We need the body of a curved suction wiper for a floor-scrubbing robot. Angles are about the arc's centre, from the middle; heights are from the floor.

- Two rubber blades, 3 mm thick and 46 mm high, stand on the floor on arcs, their inner faces at radii 333 and 363 mm. They end at ±58.3°.
- A wedge between them is drawn up by four M5 thumb screws from above, at ±24° and ±48°. It presses each blade outward with about 2 N per mm of arc, near height 25. Dams at its ends shut the space between the blades' tips, down to height 5.
- A carrier plate lies on top at height 50, held by M8 hand screws at ±12°.
- Wall rollers sit on top on M6 shoulder screws at ±56°.
- A suction hose for a 32 mm tail comes from above, in the middle.

Worst knock: 440 N rearward on one wall roller. Leave the blades' lower 15 mm free to flex. Constant dirty water and detergent. 1,500 a year.

Water, detergent and the curved shape, with port and screw seats in one piece, point to glass-filled nylon, injection moulded. It doesn't rust, and the channel opens downward, so it leaves a straight-pull mould with 0.6° of draft.

The roof and legs are 3.5 mm thick. The roof's underside at 46.5 mm just clears the blades. The legs and the closed ends at ±59° stop 18 mm above the floor. The ends keep the suction in down to there, and the wedge's dams from there down to 5 mm.

A knock on a roller bends the arc about the nearer M8 screw: 440 N × 216 mm on about 4,700 mm³ is 20 MPa. The wedge's push gives about 21 MPa at the legs' roots. How far the legs spread, and what grip remains, has to be measured on first mouldings.

The hose tail rises to 92 mm. Brass inserts take the M8 and M6 threads, as these are loaded hardest or undone often.

The model, in build123d:

```python
"""Squeegee frame."""

import functools
import math
from build123d import *

SIDES = (1, -1)  # left, right
FAR = 1200
BAR_R = 348
BAR_ARC = 59
BAR_TOP = 50
BAR_LEG = 18
BAR_WALL = 3.5
CHANNEL = 30
BLADE_T = 3
RETAINER_SCREWS = (-48, -24, 24, 48)
KNOB_ANGLE = 12
ROLLER_ANGLE = 56
TAIL_D = 32
TAIL_BORE = 27
PORT_TOP = 92


def tan(degrees):
    return math.tan(math.radians(degrees))


def polar(radius, degrees):
    return radius * math.cos(math.radians(degrees)), radius * math.sin(math.radians(degrees))


def slab(x, y, z):
    """A box between three pairs of coordinates."""
    return Solid.make_box(*(abs(b - a) for a, b in (x, y, z)), Plane((min(x), min(y), min(z))))


def peg(d, start, way, length, draft=0):
    """A cylinder from a point along a direction; with draft it widens on the way."""
    at = Plane(start, z_dir=way)
    return Solid.make_cone(d / 2, d / 2 + length * tan(draft), length, at) if draft else Solid.make_cylinder(d / 2, length, at)


def drafted(sketch, at, length, draft):
    """A sketch on a plane, extruded along the normal so that it widens by the draft angle."""
    with BuildPart() as body:
        extrude(at * sketch, amount=length, dir=at.z_dir)
    solid = body.part.solid()
    return solid.draft(solid.faces().filter_by(lambda f: abs(f.normal_at().dot(at.z_dir)) < 0.5), at, -draft) if draft else solid


def moulding(outer, room, keep, beyond, windows=(), tabs=(), holes=()):
    """A cover from its outer body and the room inside. keep: its outline; beyond: all that lies past its rim; holes are drilled."""
    with BuildPart() as cover:
        add(outer)
        if keep:
            add(keep, mode=Mode.INTERSECT)
        add(beyond, mode=Mode.SUBTRACT)
        add(room, mode=Mode.SUBTRACT)
        for tab in tabs:
            add(tab)
        for cut in (*windows, *(peg(d, at.origin + at.z_dir * 2, -at.z_dir, deep + 2) for at, d, deep in holes)):
            add(cut, mode=Mode.SUBTRACT)
    return cover.part


def on_bar(angle, radius=BAR_R):
    """A point on the squeegee's arc, about the arc's centre."""
    return polar(radius, 90 - angle)


KNOBS = [on_bar(s * KNOB_ANGLE) for s in SIDES]


def bar_body(half_wide, arc, z, long, way, first=None, draft=0.6):
    """An arc of the squeegee that widens by its draft, upward (way 1) or downward (-1)."""
    with BuildSketch() as plan:
        Circle(BAR_R + half_wide)
        Circle(BAR_R - half_wide, mode=Mode.SUBTRACT)
        ends = (-arc if first is None else first, arc)
        Polygon((0, 0), on_bar(ends[1], FAR), on_bar(sum(ends) / 2, FAR), on_bar(ends[0], FAR), align=None, mode=Mode.INTERSECT)
    return drafted(plan.sketch, Plane((0, 0, z), (way, 0, 0), (0, 0, way)), long, draft)


@functools.cache
def squeegee_frame_form():
    """A channel, open downward, with the hose port and the seats of the brass inserts."""
    roof, port = BAR_TOP - BAR_WALL, (*on_bar(0), PORT_TOP)
    seats = [(at, 9, 12) for at in KNOBS] + [(on_bar(s * ROLLER_ANGLE), 7, 10) for s in SIDES]
    with BuildPart() as outer:
        add(bar_body(CHANNEL / 2 + BLADE_T + BAR_WALL, BAR_ARC, BAR_TOP, BAR_TOP, -1))
        add(peg(TAIL_D - 0.5, port, (0, 0, -1), PORT_TOP - BAR_TOP + 1, 0.6))
    with BuildPart() as room:
        add(bar_body(CHANNEL / 2 + BLADE_T, BAR_ARC - 0.55, roof, BAR_TOP, -1))
        add([peg(d + 6, (*at, BAR_TOP - deep - 1), (0, 0, 1), deep, 1) for at, d, deep in seats], mode=Mode.SUBTRACT)
        add(peg(TAIL_BORE - 0.5, port, (0, 0, -1), PORT_TOP - roof + 1, 0.6))
    return dict(outer=outer.part, room=room.part, keep=None, beyond=slab((-FAR, FAR), (-FAR, FAR), (-100, BAR_LEG)),
                windows=[*(peg(d - 0.6, (*at, BAR_TOP), (0, 0, -1), deep + 1, -0.6) for at, d, deep in seats), *(peg(5.5, (*on_bar(a), roof), (0, 0, 1), BAR_WALL) for a in RETAINER_SCREWS)],
                holes=[(Plane((*at, BAR_TOP)), d, deep + 1) for at, d, deep in seats])


result = moulding(**squeegee_frame_form())
```
